A capacitance pressure sensor reads the 0.25 mm gap between a taut foil and a ceramic electrode disc. This part holds the two in line and encloses the dry reference gas. Measure from the foil's plane along its axis.

- The foil is nickel alloy 625, 54 mm across and 0.125 mm thick, under 200 MPa of tension. It is free over 40 mm and joined gas-tight outside that.
- The disc has a flange 46.8 mm across and 5 mm thick. From it a step, 38 mm across and 4 mm high, faces the foil. A 0.25 mm shim, 45.8 mm across, lies under the flange and alone must set the gap.
- Behind the disc come a 1 mm ring and a wave spring 2.2 mm high, pressing with 145 N.
- A cover 54 mm across closes the back. Its spigot is 46.9 mm across and 1.5 mm long, with up to 0.4 mm radius at its root.
- Vacuum to 2.75 bar gauge, at 45 °C; no outgassing.
- 600 pieces a year are needed.

The gap depends on one depth in this part, that of the disc's seat. The seat lies 4 mm from the foil's plane, the same as the height of the disc's step. Step and seat cancel, and the shim's 0.25 mm remains.

The material is nickel alloy 625, like the foil: it welds to it, and both expand alike on the way to 45 °C. The foil pulls inward with 200 × 0.125 = 25 N/mm. At a radius of 27 mm that is 675 N round the ring, or 11 MPa of direct stress over its 63 mm² section, far below yield.

The front bore is 40 mm and clears the step by 1 mm all round. The seat is 47 mm across, 0.1 mm wider than the disc's flange on each side. Behind it, shim, flange, ring, spring and spigot add up to 0.25 + 5 + 1 + 2.2 + 1.5 = 9.95 mm, which makes the housing 13.95 mm high. A 0.5 mm chamfer at the mouth clears the spigot's root. The foil's land is lapped after stress relief.

CAD program (build123d, mm):

```python
"""Reference housing."""

from build123d import *

UP = (Align.CENTER, Align.CENTER, Align.MIN)
CAPSULE_D = 54
SPAN_D = 40
GAP = 0.25
SEAT_D = 47
SEAT_H = 4
RING_T = 1
CHAMFER = 0.5
DISC_T = 5
WAVE_H = 2.2
SPIGOT_H = 1.5
DISC_H = SEAT_H + DISC_T  # its step is as high as the seat, so the shim, chosen at assembly, sets the gap
HOUSING_H = GAP + DISC_H + RING_T + WAVE_H + SPIGOT_H

with BuildPart() as housing:
    Cylinder(CAPSULE_D / 2, HOUSING_H, align=UP)
    with Locations((0, 0, HOUSING_H)):
        CounterBoreHole(SPAN_D / 2, SEAT_D / 2, HOUSING_H - SEAT_H)
    chamfer(housing.edges().group_by(Axis.Z)[-1].sort_by(SortBy.RADIUS)[0], CHAMFER)

result = housing.part
```
